The mower's engine stands on a 3 mm steel deck and shakes it at 50 Hz. We want a stiffener across the deck before and behind the engine, two per machine, 800 a year. The datum is the crankshaft axis on the deck's upper face. Two steel bars run fore and aft along the deck, their inner faces 236 mm to each side; they hang the deck from its lift, so the stiffener should reach both. The engine's foot extends to 111 mm ahead and 85 mm behind; over it the crankcase, from 12 mm above the deck upward, reaches 100 mm behind. Beyond these, the lowest engine part overhead is the starter, 34 mm above the deck. The engine weighs about 15 kg. Rain, fuel and hot exhaust air reach this area. Two lengthwise bars divide the space between the stiffeners into three bays, and the deck has a 10 mm drain hole in each.

A plate resists bending by its depth, so the stiffener is a flat bar on edge. The starter allows 34 mm; a 32 mm bar passes under it with 2 mm left. The rear bar begins 104 mm behind the crankshaft axis, 4 mm clear of the crankcase.

At 8 mm thick its own second moment is 8 × 32³ / 12 = 21,800 mm⁴. A 240 mm wide strip of the 3 mm deck has 540 mm⁴, so one bar is about forty times as stiff. Whether the finished deck clears 50 Hz must be measured.

It is 472 mm long, exactly the distance between the two fore-and-aft bars, and is welded to both and to the deck. The thin sheet then carries the engine's weight only as far as the nearest bar, which takes it on to the lift.

S235 flat bar needs only two square saw cuts, with no holes or bends. It is coated together with the deck. Welded in, the bars form a tray 32 mm deep, so the deck's drain holes must stay open to let rain and spilt fuel out.

CAD program (build123d, mm):

```python
"""Cross bearer.

The origin is the lower front corner of its right-hand end, on the deck's upper face. It lies 236 to the right
of the crankshaft axis, and 126 ahead of it for the front bar or 104 behind it for the rear one.
x runs to the machine's left, y rearward and z up.
"""

from build123d import *

HEAVY = 6  # thickness of the fore-and-aft bars
INNER_X = 246
BUSH_FLANGE_T = 2
FLOAT = 2
DECK_LUG_X = INNER_X - BUSH_FLANGE_T - FLOAT - HEAVY
BED_T = 8
BED_H = 32
CROSS_BEARER_L = 2 * DECK_LUG_X


def block(xs, ys, zs, r=0, along=Axis.Z, mode=Mode.ADD):
    """Adds or cuts a box; its edges along one axis are rounded."""
    (x0, x1), (y0, y1), (z0, z1) = sorted(xs), sorted(ys), sorted(zs)
    box = Solid.make_box(x1 - x0, y1 - y0, z1 - z0, Plane((x0, y0, z0)))
    add(box.fillet(r, box.edges().filter_by(along)) if r else box, mode=mode)


length = CROSS_BEARER_L

with BuildPart() as bar:
    block((0, length), (0, BED_T), (0, BED_H))

result = bar.part
```
